- One of two uprights that hold a motor plate above a base plate in a spin coater. The spindle on top must stand square and must not shake.
- Foot: stands in a flat groove 16.5 mm wide, its middle 40.5 mm from the spindle axis. Two M5 screws, 64 mm apart, reach 10.5 mm up into it.
- Top: carries a steel plate 100 mm deep, 62 mm above the groove's floor. Two M5 screws, again 64 mm apart, reach 8 mm down.
- A motor of 57 mm diameter hangs between the uprights and needs cooling air from the sides.
- On the right-hand upright's outer face a circuit board is mounted on standoffs with M3 threads 6 mm long, at 88 × 44 mm centres, centred 31 mm above the foot.
- Load on the pair: 25 N sideways, turning at up to 8,500 rpm, 164 mm above their feet.
- Dry, inside the case. Two per machine make 1,000 a year.

Each upright is a block of 15 mm S235 plate, 100 × 62 mm, about 0.6 kg. It is laser cut and zinc plated.

The spindle stands only as square as the uprights' ends, so the two 100 mm edges are milled parallel. Both uprights of a machine are milled side by side in one clamping, so that they are equally high: 0.1 mm between them, 81 mm apart, would tilt the spindle by 0.07°. The broad faces stay as rolled, since the groove has room for the plate's tolerance.

At 15 mm thick, 5 mm of steel remains on each side of the M5 threads. Strength is ample: even if one upright took it all, 25 N × 164 mm over 2,250 mm³ beside the window would give under 2 MPa.

The window of 40 × 30 mm lets air reach the motor. It ends 9.5 mm short of the end threads, which are 12 mm deep and so take the lower screws with 1.5 mm to spare.

Four M3 holes, threaded 7.5 mm deep, take the board's standoffs. Every upright gets them, so that one piece serves on either side.

The model, in build123d:

```python
"""Motor support. Air reaches the motor through its window."""

from build123d import *

PITCH = {3: 0.5, 4: 0.7, 5: 0.8, 26: 1.5, 28: 1}
STANDOFF_THREAD = 6
DRIVER_HOLES = (88, 44)
DRILL_POINT = 0.3  # its height to its diameter
SUPPORT_T = 15
SUPPORT_L = 100
SUPPORT_H = 62
SUPPORT_WINDOW_L, SUPPORT_WINDOW_H, SUPPORT_WINDOW_R = 40, 30, 8
SUPPORT_SCREW_Y, SUPPORT_TAP, STANDOFF_TAP = (-32, 32), 12, STANDOFF_THREAD + 1.5
FLIP = Rot(180, 0, 0)


def outline(corners):
    """A sketch through corners (x, y), each rounded if it has a third number."""
    with BuildSketch() as sketch:
        Polygon([corner[:2] for corner in corners], align=None)
        for x, y, radius in (corner for corner in corners if len(corner) == 3):
            fillet(sketch.vertices().sort_by_distance((x, y))[0], radius)
    return sketch.face()


def tap_drill(d, depth):
    """The room of a blind tapped hole below z = 0: thread, three pitches of core hole, drill point."""
    core, floor = (d - PITCH[d]) / 2, depth + 3 * PITCH[d]
    with BuildPart() as hole:
        section = outline([(0, 0), (d / 2, 0), (d / 2, -depth), (core, -depth), (core, -floor), (0, -floor - 2 * DRILL_POINT * core)])
        revolve(Plane.XZ * section, Axis.Z)
    return hole.part


def corners_of(size):
    return [(x * size[0] / 2, y * size[1] / 2) for x in (-1, 1) for y in (-1, 1)]


with BuildPart() as support:
    with BuildSketch(Plane.YZ):
        with Locations((0, SUPPORT_H / 2)):
            Rectangle(SUPPORT_L, SUPPORT_H)
            RectangleRounded(SUPPORT_WINDOW_L, SUPPORT_WINDOW_H, SUPPORT_WINDOW_R, mode=Mode.SUBTRACT)
    extrude(amount=SUPPORT_T / 2, both=True)
    with Locations([(0, y) for y in SUPPORT_SCREW_Y]), Locations(FLIP, Pos(0, 0, SUPPORT_H)):
        add(tap_drill(5, SUPPORT_TAP), mode=Mode.SUBTRACT)
    with Locations(Pos(SUPPORT_T / 2, 0, SUPPORT_H / 2) * Plane.YZ.location), Locations(corners_of(DRIVER_HOLES)):
        add(tap_drill(3, STANDOFF_TAP), mode=Mode.SUBTRACT)

result = support.part
```
